- Joins bell, propeller and bearings in a small outrunner motor.
- Heights are from the motor's mounting face, in mm.
- Two ball bearings with 6 mm bore sit at 0.6 to 4.6 and 9.4 to 13.4. Their inner rings are 7.7 mm across and their outer rings start at 7.9 mm.
- The bell's cap has a 6 H7 bore from 16.6 to 21. It must not turn on the shaft while the propeller's nut is run on or off.
- The propeller sits on the cap at 21. Its hub is 7 mm high with a 5.1 mm bore, under an M5 lock nut 6.3 mm high.
- From below, an M3 x 6 screw with a 0.5 mm washer retains the shaft.
- The owner must be able to pull the bell out by hand.
- Load: 25 N upwards at up to 21,500 rpm.
- 6,000 a year.

Sliding out by hand and holding tight in the cap call for two ground diameters on one piece. I turn it from 420 stainless, harden the journal and grind it.

The journal is 5.99 mm and slides in both bearings. Above it a 7.5 mm collar rests on the upper inner ring and stays clear of the outer one. The foot ends at 0.5 mm, 0.1 mm below the lower bearing, so the retaining screw tightens on the shaft and never squeezes the balls.

In the cap the shaft is 6.031 mm at most, a u6 press fit. I estimate that it holds 0.9 N m or more, to be tested. The seat then tapers to the 5 mm end, which runs to 34.5 mm, just past the nut.

A 2.5 mm hole 11 mm deep takes some 0.4 g out of the top. It stops above the press seat, which stays solid. The foot is tapped M3 for 7 mm, enough for the 5.5 mm of screw that enters.

CAD program (CadQuery, mm):

```python
"""Shaft."""

import cadquery as cq

BEARING_BORE = 6
LOW_BEARING, TUBE_TOP = 0.6, 13.4
CAP_UNDER = 16.6
PROP_SEAT = 21
SHAFT_TOP, PROP_BORE, SHAFT_HOLLOW, HOLLOW_DEPTH = 34.5, 5, 2.5, 11
JOURNAL_D = BEARING_BORE - 0.01  # a sliding fit: the bell goes in and comes off by hand
COLLAR_D, CAP_BORE, CAP_PRESS = 7.5, 6, 0.031  # H7/u6: the cap holds the shaft while the lock nut is run on or off
SHAFT_TAP = 7
SHAFT_DRILL = 8.5
END_FLOAT = 0.1
SHAFT_FOOT = LOW_BEARING - END_FLOAT


def revolved(points):
    """A half section (radius, height), revolved about z."""
    return cq.Workplane("XZ").polyline(points).close().revolve(360, (0, 0), (0, 1))


def drilled(d, depth, z=0, way=1):
    """A drilled hole that enters at height z."""
    return revolved([(0, z), (d / 2, z), (d / 2, z + way * depth), (0, z + way * (depth + 0.3 * d))])


SHAFT_PROFILE = [(JOURNAL_D / 2 - 0.3, SHAFT_FOOT), (JOURNAL_D / 2, SHAFT_FOOT + 0.3), (JOURNAL_D / 2, TUBE_TOP), (COLLAR_D / 2, TUBE_TOP),
                 (COLLAR_D / 2, CAP_UNDER), ((CAP_BORE + CAP_PRESS) / 2, CAP_UNDER), ((CAP_BORE + CAP_PRESS) / 2, PROP_SEAT - 0.9),
                 (PROP_BORE / 2, PROP_SEAT - 0.2), (PROP_BORE / 2, SHAFT_TOP - 0.5), (PROP_BORE / 2 - 0.5, SHAFT_TOP)]

result = (
    revolved([(0, SHAFT_FOOT), *SHAFT_PROFILE, (0, SHAFT_TOP)])
    .cut(drilled(SHAFT_HOLLOW, HOLLOW_DEPTH, SHAFT_TOP, -1))
    .cut(drilled(2.5, SHAFT_DRILL, SHAFT_FOOT))
    .cut(cq.Workplane("XY", origin=(0, 0, SHAFT_FOOT)).circle(3 / 2).extrude(SHAFT_TAP))
)
```
